Between a pool cleaner's steering turbine and the large gear that turns its hose connection runs one gear on a fixed 5 mm steel pin. Taking the pin's seat, 10.6 mm across, as zero height, the driving pinion has 11 teeth of module 1, lies 44.5 mm away and spans −0.9 to 6.1 mm; the large gear has 147 teeth of module 1, lies 79 mm away and spans 8.6 to 14.6 mm, and a stop at 15.6 mm limits lift. Both have 20° involute teeth with shifted profiles: the driving pinion's by 0.35 mm outward, the large gear's by 0.35 mm inward. The hose connection can demand 0.46 N m when stalled, everything runs flooded without grease, the gear is dropped on by hand, and 100,000 a year are wanted.

The centre distances settle the teeth: 2 × 44.5 − 11 = 78 for the wheel and 2 × 79 − 147 = 11 for the pinion, one above the other in a single moulding. Together with its neighbours that makes 95:1.

Stalled, the large gear asks for 0.46 N m / 73.5 mm = 6.3 N at the tooth. Spread over 6 mm of face this is a few megapascals at the root, which acetal carries easily, and it runs wet without grease.

The wheel is 5 mm thick, with its web thinned to 2.5 mm. A short hub lifts the 7.5 mm pinion to the large gear's level and keeps the wheel below it. The bore is 5.15 mm at its narrowest, level with the top of the wheel, and widens toward both ends so that two core pins can draw.

Three gates feed the web evenly so that the wheel stays round. They break off in dimples at 10 mm radius, clear of the seat.

CAD program (FreeCAD, mm):

```python
"""Intermediate gear."""

import math
import FreeCAD as App
import Part
from FreeCAD import Vector

THIN = 2.5
FINE = 0.6  # degrees: ribs and bores
SLIP = 0.15
GATE_D, DIMPLE_D, DIMPLE_DEPTH, GATES = 1.2, 3.6, 0.5, 3  # a gear is fed by a ring of pin gates, each in a dimple
BACKLASH, SHIFT = 0.1, 0.35  # in modules, for each gear
STEER_MODULE = 1
STEER_PINION = 11
IDLER_WHEEL = 78
IDLER_Z = 129.5
IDLER_T = 5
IDLER_PIN = (5, 30)
IDLER_HUB, PINION_H, IDLER_GATE_R = 2.5, 7.5, 10
IDLER_TOP = IDLER_Z + IDLER_T + IDLER_HUB + PINION_H


def tan(degrees):
    return math.tan(math.radians(degrees))


def polar(r, degrees):
    return Vector(r * math.cos(math.radians(degrees)), r * math.sin(math.radians(degrees)), 0)


def post(at, d, z0, z1, draft=FINE):
    """A boss, pin or hole of diameter d at z0; it narrows toward z1 by the draft."""
    height = abs(z1 - z0)
    return Part.makeCone(d / 2, d / 2 - height * tan(draft), height, at + Vector(0, 0, z0), Vector(0, 0, 1 if z1 > z0 else -1))


def gates(r):
    """The places of a gear's pin gates."""
    return [polar(r, 360 * k / GATES) for k in range(GATES)]


def dimples(r):
    """The wells in a gear's underside in which its gates break off, clear of whatever runs below."""
    return [post(at, DIMPLE_D, 0, DIMPLE_DEPTH, 30).cut(post(at, GATE_D, 0, DIMPLE_DEPTH, -10)) for at in gates(r)]


def teeth(module, count, shift):
    """An involute gear of 20 degrees, with a tooth on +x. Each flank is the arc through three of its points."""
    pitch = module * count / 2
    base = pitch * math.cos(math.radians(20))
    tip = pitch + module * (1 + shift)
    root = pitch - module * (1.25 - shift)

    def involute(r):
        return math.tan(math.acos(base / r)) - math.acos(base / r)

    def half(r):
        return math.degrees(module * (math.pi / 2 + 2 * shift * tan(20) - BACKLASH) / (2 * pitch) + involute(pitch) - involute(r))

    start, step, edges = max(base, root), 360 / count, []
    radii = (start, 0.6 * start + 0.4 * tip, tip)
    for k in range(count):
        up = [polar(r, k * step - half(r)) for r in radii]
        down = [polar(r, k * step + half(r)) for r in radii]
        beside = polar(start, (k + 1) * step - half(start))
        gap = [down[0], beside]
        if root < base:
            gap[1:1] = [polar(root, k * step + half(start)), polar(root, (k + 1) * step - half(start))]
        edges.append(Part.Arc(*up).toShape())
        edges.append(Part.makeLine(up[2], down[2]))
        edges.append(Part.Arc(*down[::-1]).toShape())
        edges += [Part.makeLine(a, b) for a, b in zip(gap, gap[1:])]
    return Part.Face(Part.Wire(edges))


rim = STEER_MODULE * (IDLER_WHEEL / 2 - 4.3)
centre = Vector(0, 0, 0)

gear = teeth(STEER_MODULE, IDLER_WHEEL, -SHIFT).extrude(Vector(0, 0, IDLER_T))
for hollow in [post(centre, 2 * rim, IDLER_T, THIN, 10)] + dimples(IDLER_GATE_R):
    gear = gear.cut(hollow)

hub = post(centre, STEER_MODULE * (STEER_PINION + 3.5), THIN, IDLER_T + IDLER_HUB, 2)
pinion = teeth(STEER_MODULE, STEER_PINION, SHIFT).extrude(Vector(0, 0, PINION_H))
pinion.translate(Vector(0, 0, IDLER_T + IDLER_HUB))
gear = gear.fuse(hub).fuse(pinion).removeSplitter()

for z in (0, IDLER_TOP - IDLER_Z):
    gear = gear.cut(post(centre, IDLER_PIN[0] + SLIP, IDLER_T, z, -FINE))

result = gear
Part.show(result)
```
